A farm drone can later be fitted with a liquid spraying kit, and this part holds one of its two nozzles under an arm. The arm is a level round tube of 25.4 mm diameter with 50 mm of free length at this place. The propeller passes about 60 mm above the tube's axis. The nozzle has a 10 mm body, whose axis lies parallel to the tube and 45 mm below the tube's axis. Nozzle and hose end weigh under 200 g, so a hard landing, at 1 m/s on flat ground and 11.6 g, pulls with about 23 N. The holder must be adjustable along the tube and must not turn on it in flight. Sun, rain and pesticide reach it. With two on each drone, 300 are needed a year.

A 23 N load and 300 pieces a year suit a print: beside the eye it pulls on 2 x 4 x 18 = 144 mm², which makes under 0.2 MPa. ASA stands sun and rain. Pesticide is still open: the solvents in some kinds crack ASA that is under stress, as a clamped ring always is. Before the 300 are made, a print clamped on a piece of tube has to be kept wet for some weeks with the pesticides in use; if it cracks, the holder is printed in black PA12 instead. The whole holder is one outline, 18 mm thick, so it prints on its flat face without supports. The layers then lie in the plane of the ring, and the clamping pull runs along them instead of prising them apart.

The ring has a 3 mm wall round the 25.4 bore. A 1.5 mm slit between two ears lets one M3 screw, 20 mm above the axis, close it on the tube; slackened, it slides to a new place. The ears end 25 mm above the axis, well under the propeller.

An 18 mm wide stem hangs down to the nozzle's eye, which is 10 mm across, 45 mm below the tube's axis, with 4 mm of material on each side. The nozzle's body has no play in it, so the fit has to be tried on a first print. Small chamfers at the bore's mouths help it onto the tube.

The model, in OpenSCAD:

```openscad
// Nozzle holder. An eye for the nozzle of a liquid kit, which is not fitted; the arm passes along z and the stem hangs toward -y.

$fn = 96;

M3_CLEAR = 3.4;
ARM_D = 25.4;
SLIT = 1.5;
NOZZLE_W = 18;
NOZZLE_WALL = 3;
NOZZLE_DROP = 54;
NOZZLE_STEM = 18;
NOZZLE_EYE = 10;
NOZZLE_EAR = 25;
NOZZLE_EAR_W = 10;
NOZZLE_BOLT = 20;
EAR_R = 1.5;
CHAMFER = 0.5;

eps = 0.01;
eye_y = NOZZLE_STEM / 2 - NOZZLE_DROP;

module profile() {
    difference() {
        union() {
            circle(d = ARM_D + 2 * NOZZLE_WALL);
            hull() {
                circle(d = NOZZLE_STEM);
                translate([0, eye_y]) circle(d = NOZZLE_STEM);
            }
            translate([-NOZZLE_EAR_W / 2 + EAR_R, EAR_R])
                offset(r = EAR_R)
                    square([NOZZLE_EAR_W - 2 * EAR_R, NOZZLE_EAR - 2 * EAR_R]);
        }
        circle(d = ARM_D);
        translate([-SLIT / 2, 0]) square([SLIT, 2 * NOZZLE_EAR]);
        translate([0, eye_y]) circle(d = NOZZLE_EYE);
    }
}

// 45 degree chamfer at the upper mouth of the arm's bore
module bore_chamfer() {
    translate([0, 0, NOZZLE_W / 2 - CHAMFER - eps])
        cylinder(h = CHAMFER + 2 * eps, r1 = ARM_D / 2 - eps, r2 = ARM_D / 2 + CHAMFER + eps);
}

module holder() {
    difference() {
        linear_extrude(height = NOZZLE_W, center = true) profile();
        bore_chamfer();
        mirror([0, 0, 1]) bore_chamfer();
        translate([0, NOZZLE_BOLT, 0])
            rotate([0, 90, 0])
                cylinder(h = 2 * NOZZLE_EAR_W, d = M3_CLEAR, center = true);
    }
}

holder();
```
